A toy robot's hand needs a thumb opposite its three fingers, fitted as a separate piece that completes the round cuff at the wrist; the same piece serves both hands, 200,000 a year. Taking the wrist axis and the forearm's end face as datum, the cuff is 11.2 mm across and ends 5.4 mm down beside the thumb, and the hand offers a flat seat 4.4 mm wide at 2 mm off the axis, with flanks that spread to 8.4 mm at 3.7 mm off, where they meet the cuff's outside, and a hole for a 1.7 × 5 mm screw with a 3.2 mm head, 2.8 mm below the end face. The fingers end 14 mm down, the cuff turns against the forearm, and children will tug at the thumb.

The seat's spreading flanks centre the thumb and stop it turning, so one screw is enough. Up and down only the screw holds it, with 0.1 mm of play each way in its 1.9 mm hole. Its head sinks into a 3.4 mm recess and clamps 1.2 mm of plastic on the seat.

The outside continues the cuff. Its top is set back by at least 0.3 mm from the forearm, so that only the hand rubs as the wrist turns.

The thumb leans out by 18 degrees, then straightens to 4 degrees at the tip. It ends about 12.7 mm down, a little short of the fingers. At its thinnest it is 2.1 mm across. It is moulded in black, parted along the seat and down the middle of the thumb, so no slide is needed.

The model, in OpenSCAD:

```openscad
// Thumb. The origin is on the wrist axis at the forearm's end face; down is -y, and the thumb's side of the hand is -z.

$fn = 96;

FAR = 30;  // past the outside of the thumb
GAP = 0.1;  // added to PLAY between the cuff's top and the forearm
PLAY = 0.2;  // running clearance between mouldings
SMALL_HEAD = 3.2;
SMALL_CLEAR = 1.9;
WRIST_D = 3.5;
CUFF_D = 11.2;
PALM = [[-6, -5.3], [-3.8, -5.4], [-2, -5.45], [2.6, -6.1], [6, -6.1]];  // z, y
THUMB_SEAT = [[2.2, -2], [5.7, -5]];  // x, z
THUMB_SCREW_Y = -2.8;
THUMB_SCREW_SEAT = -3.2;
KNUCKLE_D = 2.6;
THUMB_AT = [-4.4, -5.1];  // z, y
THUMB_LEAN = 18;
THUMB_CURL = -14;
THUMB_L = 5;
THUMB_ROOT = [[1.2, -0.4], [1.25, 0.7], [1.4, 1.3], [1.4, 2.8], [1.05, 3.6], [1.05, THUMB_L]];  // radius, height
THUMB_TIP = 2.2;
THUMB_TIP_L = 1.7;

// A round solid about z, from its profile (radius, height).
module turned(profile) {
    rotate_extrude()
        polygon(concat(profile, [[0, profile[len(profile) - 1][1]], [0, profile[0][1]]]));
}

// A finger from its root at (z, y); it leans and curls toward -z.
module digit(root, lean, length, curl, tip_l, profile, tip_d) {
    translate([0, root[1], root[0]])
        rotate([90 + lean, 0, 0]) {
            turned(profile);
            translate([0, 0, length]) {
                sphere(d = KNUCKLE_D);
                rotate([curl, 0, 0]) {
                    cylinder(d = tip_d, h = tip_l);
                    translate([0, 0, tip_l])
                        sphere(d = tip_d);
                }
            }
        }
}

// The cuff before it is parted into hand and thumb; gap is between its middle and the forearm.
module cuff(gap) {
    r = CUFF_D / 2;
    difference() {
        rotate([-90, 0, 0])
            turned([[r + 0.3, -8], [r - 0.15, -0.7], [r - 0.4, -0.4], [WRIST_D / 2, -gap]]);
        rotate([0, -90, 0])
            linear_extrude(2 * FAR, center = true)
                polygon(concat(PALM, [[PALM[len(PALM) - 1][0], -10], [PALM[0][0], -10]]));
    }
}

// The part of the cuff that belongs to the thumb.
module thumb_wedge() {
    half = concat(THUMB_SEAT, [[THUMB_SEAT[1][0], -8]]);
    rotate([90, 0, 0])
        translate([0, 0, -2])
            linear_extrude(12)
                polygon(concat(half, [for (i = [len(half) - 1 : -1 : 0]) [-half[i][0], half[i][1]]]));
}

difference() {
    union() {
        intersection() {
            cuff(GAP + PLAY);
            thumb_wedge();
        }
        digit(THUMB_AT, THUMB_LEAN, THUMB_L, THUMB_CURL, THUMB_TIP_L, THUMB_ROOT, THUMB_TIP);
    }
    translate([0, THUMB_SCREW_Y, -8]) {
        cylinder(d = SMALL_HEAD + PLAY, h = THUMB_SCREW_SEAT + 8);
        cylinder(d = SMALL_CLEAR, h = 8);
    }
}
```
